At the end of a robot's wrist, a bearing housing is screwed to a cast aluminium body, and a gear pocket beside the main bore would be left open to dust and spatter. Design the piece between them that closes it and keeps the grease in. From the main axis, the pocket's centre is at x = −30, y = 40 mm; it is a 24 mm hole crossed by a slot 43 mm long in x and 12 mm wide, in a face about 51 × 32 mm. The housing is 104 mm across. Its spigot, 84.94 mm in diameter and 5 mm long, passes through this piece and must enter the body's 85 mm bore by at least 2 mm to centre the housing. Six M4 screws on a 94 mm circle, the first at 37 degrees from x, clamp the stack, which carries tool moments of 8 N m. 2,000 a year.

The piece is clamped between two machined faces, so it must be flat, even in thickness and hard enough not to creep under the screws. Laser-cut S235 sheet gives all that without machining. I choose 2 mm: the spigot still enters the body by 3 mm, and the part over the pocket, which the housing backs up only in part, stays stiff.

The outline joins a 104 mm disc, flush with the housing, to a 51 × 32 mm tab with 15 mm corners over the pocket. The tab overlaps the pocket's outer edge by 4 mm, enough for a bed of sealing compound, which saves a shaped gasket. Both faces of the piece get the compound, all round the bore too, because grease also reaches the housing's face through the gap round the spigot. The screws squeeze it to a thin film.

The bore is 85.3 mm, 0.18 mm clear of the spigot all round, so that the body's bore alone centres the housing. The six screw holes are 4.5 mm for the same reason. The edge is painted against rust, and so is the tab's outer face where it stands out past the housing; the clamped faces stay bare of paint, which would creep under the screws and let them slacken.

The model, in FreeCAD:

```python
"""Gear plate."""

import math
import FreeCAD as App
import Part
from FreeCAD import Vector


def polar(radius, angle):
    return radius * math.cos(math.radians(angle)), radius * math.sin(math.radians(angle))


def ring(pcd, count, start=0):
    """The points of a bolt circle."""
    return [Vector(*polar(pcd / 2, start + k * 360 / count), 0) for k in range(count)]


WRIST_X = 30
SHEET_T = 2
CLEARANCE = {3: 3.4, 4: 4.5, 5: 5.5, 6: 6.6, 8: 9, 10: 11, 16: 18}
BARREL_R = 52
GEAR_MODULE = 1
PINION_TEETH = 20
WHEEL_TEETH = 80
OFFSET_Y = math.sqrt((GEAR_MODULE * (PINION_TEETH + WHEEL_TEETH) / 2) ** 2 - WRIST_X ** 2)
PLANET_BOSS = (51, 32, 15)
GEAR_ROOM_D = 85
BOLTS = {"J6 housing": ring(94, 6, 37)}

length, width, radius = PLANET_BOSS
boss = Part.makeBox(length, width, SHEET_T, Vector(-WRIST_X - length / 2, OFFSET_Y - width / 2, 0))
corners = [e for e in boss.Edges if e.BoundBox.ZLength > SHEET_T / 2]
boss = boss.makeFillet(radius, corners)

plate = Part.makeCylinder(BARREL_R, SHEET_T).fuse(boss).removeSplitter()

cutters = [Part.makeCylinder(GEAR_ROOM_D / 2 + 0.15, SHEET_T + 2, Vector(0, 0, -1))]
for p in BOLTS["J6 housing"]:
    cutters.append(Part.makeCylinder(CLEARANCE[4] / 2, SHEET_T + 2, p - Vector(0, 0, 1)))
plate = plate.cut(cutters).removeSplitter()

result = plate
Part.show(result)
```
